On top of a sewer robot's plastic body lies a potted LED driver, 17 wide, 50 long and 12 mm high, waterproof by itself. It needs a cover that holds it down and protects it from knocks of about 150 N. Take the body's top as height zero and the cover's front end as the datum along the robot. The driver lies from 8 to 58 mm, over an opening in the body through which its supply lead comes up. Its output lead leaves forward at a height of 7.5 mm, in a rubber grommet for an 8 mm hole. M3 inserts wait in the body at 4 and 58 mm, each 15.5 mm off the centre line, and at 77 mm, 9 mm off it. A lamp stands 5 mm ahead of the front end. The yearly need is 300, and all of it gets wet with sewage.

The driver is potted, so the cover needs no seal. It has to clamp, guard and survive sewage, and acetal milled from a block does that without a tool to pay for. It takes three set-ups: from above, from below, and from the front for the grommet's hole.

The pocket is 18 mm wide, 56 long and 13 mm high, 1 mm more than the driver. A 2 mm pad of soft closed-cell neoprene foam, 17 by 50 mm, is stuck under its roof over the driver, which presses it to half. A pocket of just the driver's height wouldn't surely hold it: a driver that is a little low would lie loose and could slide 4 mm forward, and one that is a little high would keep the flange off the body. One that is 0.3 mm low or high presses the pad by 0.7 or 1.3 mm, so it is held and the flange still lies on the body. The front wall is 4 mm thick and has an 8 mm hole for the grommet. The side walls are 3 mm, or 2.7 mm at the pocket's upper corners, and 8 mm of solid material lies over the middle of the pocket, where knocks land. The two long upper edges have a 10 mm radius, so debris slides off sideways. The front and rear edges are square, and rags can catch on the rear one when the robot backs out.

A 3 mm flange, 38 mm wide and 82 long, reaches all six inserts. Behind the raised part it runs on as a flat tongue for the last two screws. A 2 mm slot crosses the flange on each side at 65.5 mm.

The part in CadQuery (millimetres):

```python
"""Driver cover."""

import cadquery as cq

LEAD_Z = 7.5
GROMMET_HOLE = 8
COVER_L = 82
COVER_W = 24
COVER_H = 21
COVER_R = 10
POD_FLANGE = 3
SEAM_W, COVER_SEAM = 2, 65.5  # the slots' width, then their place in this cover's flange
LED_DRIVER = (17, 50, 12)
PAD_ROOM = 1  # over the driver, for a 2 mm foam pad that it presses to half
CLEAR = {2: 2.4, 2.5: 2.9, 3: 3.4, 4: 4.5, 5: 5.5}
SIDES = (1, -1)


def pairs(points):
    return [(s * x, y) for x, y in points for s in SIDES]


COVER_SCREWS = pairs([(15.5, 4), (15.5, 58), (9, 77)])
SEAM_INNER, SEAM_OUTER = (COVER_W + SEAM_W + 1) / 2, COVER_W / 2 + 10
COVER_SEAMS = pairs([((SEAM_INNER + SEAM_OUTER) / 2, COVER_SEAM)])

cover = (
    cq.Workplane("XY")
    .box(COVER_W, 64, COVER_H, centered=(True, False, False))
    .edges("|Y and >Z")
    .fillet(COVER_R)
)
flange = cq.Workplane("XY").box(38, COVER_L, POD_FLANGE, centered=(True, False, False))
pocket = (
    cq.Workplane("XY", origin=(0, 4, 0))
    .box(LED_DRIVER[0] + 1, 56, LED_DRIVER[2] + PAD_ROOM, centered=(True, False, False))
    .edges("|Z")
    .fillet(3.2)
)
screws = (
    cq.Workplane("XY")
    .pushPoints(COVER_SCREWS)
    .circle(CLEAR[3] / 2)
    .extrude(POD_FLANGE)
)
slots = (
    cq.Workplane("XY")
    .pushPoints(COVER_SEAMS)
    .slot2D(SEAM_OUTER - SEAM_INNER + SEAM_W, SEAM_W)
    .extrude(POD_FLANGE)
)
lead = cq.Workplane("XZ").center(0, LEAD_Z).circle(GROMMET_HOLE / 2).extrude(-7.5)

result = cover.union(flange).cut(pocket).cut(screws).cut(slots).cut(lead)
```
